In a telescopic arm, the inner tube runs in four roller blocks that must ride on the middle tube beside it; this part holds them there. Measure from the middle tube's foot and centre line. Its mounting face is 120 mm wide, with 18 mm thick corners to screw into. The blocks' seats are 34 mm wide and 58 mm high, begin 79 mm either side of the centre line, and are centred 64 and 536 mm up; each block has two M8 threads and two 8 mm dowel holes. A belt pulley, 133 mm over its flanges and 38 mm wide, turns 70 mm up and 15 mm off centre, and stands 28 mm out of the tube's face. A block pulls or pushes square to the face with up to 1.5 kN, at rollers 71 mm from the centre line. Its edge roller also pushes it outward, along the face, with up to about 3 kN, 42 mm out from its seat. Fifty a year.

Four blocks that share one tube must lie in one plane, so a single plate carries them all. It is 226 x 530 mm, just enough to cover the four seats.

When a block is pulled away from the tube, the plate bends about its own screws, 50 mm from the centre line. The roller acts about 21 mm further out: 1500 x 21/(58 x 12²/6) = 23 MPa in 12 mm of 6061-T6. The edge roller's outward push bends the plate harder, since it acts 42 + 6 = 48 mm from the plate's middle: 3000 x 48/(58 x 12²/6) = 103 MPa, under half of the 240 MPa at which 6061-T6 yields.

The screws as drawn are too few for that push. It tips the plate over the tube's edge, 10 mm outside them, and the nearest one takes nearly all of 3000 x 48/10 = 14.4 kN. That is about the whole clamping force of a countersunk M8 of class 8.8, so the joint can gape and the screw tire. Each corner of the plate needs a second screw, 25 mm nearer the plate's end, and the tube a thread for it: twelve screws instead of eight. The two then sit evenly about the block's middle and take about 7.2 kN each.

Eight countersunk M8 screws go into the tube's thick corners and leave the outer face flush, where the inner tube and belt pass. The blocks are screwed from behind, outside the tube's width, and their dowel holes are reamed through plate and block together.

A notch 46 mm wide, open at the bottom and ending 135 mm up, lets the pulley through with 4 mm at each side. Tooling plate is flat as delivered; outline, notch and holes are milled and drilled.

The model, in CadQuery:

```python
"""Roller carrier."""

import cadquery as cq

MIDDLE_HALF = 45
TRACK_W = 36
TRACK_Y = 42
ROLLER_T = 34
ROLLER_H = 58
ROLLER_Y = TRACK_Y + TRACK_W + 1
CARRIER_T, CARRIER_Z, CARRIER_SCREW_Y = 12, (35, 565), 50
PULLEY_Y = -15
WINDOW = (46, 135)
CLEAR = {3: 3.4, 4: 4.5, 5: 5.5, 6: 6.6, 8: 9, 10: 11, 12: 13.5, 16: 17.5, 20: 22}
LEAD_IN, EDGE_BREAK = 0.5, 0.5


def roller_points(y):
    """The places (y, z) of a pair of holes in each of the four roller blocks, y from the block's inner side."""
    low, high = CARRIER_Z[0] + ROLLER_H / 2, CARRIER_Z[1] - ROLLER_H / 2
    return [(side * (ROLLER_Y + y), z + dz) for side in (-1, 1) for z in (low, high) for dz in (-20, 20)]


x = (-MIDDLE_HALF - CARRIER_T, -MIDDLE_HALF)
middle_z = sum(CARRIER_Z) / 2

window = (
    cq.Workplane("YZ", origin=(x[0], PULLEY_Y, 0))
    .rect(WINDOW[0], 2 * WINDOW[1])
    .extrude(CARRIER_T)
    .edges("|X")
    .fillet(11)
)

plate = (
    cq.Workplane("YZ", origin=(x[0], 0, middle_z))
    .rect(2 * (ROLLER_Y + ROLLER_T), CARRIER_Z[1] - CARRIER_Z[0])
    .extrude(CARRIER_T)
    .edges("|X")
    .fillet(3)
    .cut(window)
    .faces("<X or >X")
    .edges()
    .chamfer(EDGE_BREAK)
)

# Countersunk carrier screws, from the -X face
plate = (
    plate.copyWorkplane(cq.Workplane("ZY", origin=(x[0], 0, middle_z)))
    .rarray(150, 2 * CARRIER_SCREW_Y, 4, 2)
    .cskHole(CLEAR[8], 2.24 * 8, 90)
)

# Roller block screws, and dowel bores with their lead-in on the +X face
plate = (
    plate.copyWorkplane(cq.Workplane("YZ", origin=(x[1], 0, 0)))
    .pushPoints(roller_points(10))
    .hole(CLEAR[8])
)
plate = (
    plate.copyWorkplane(cq.Workplane("YZ", origin=(x[1], 0, 0)))
    .pushPoints(roller_points(25))
    .cskHole(8, 8 + 2 * LEAD_IN, 90)
)

result = plate
```
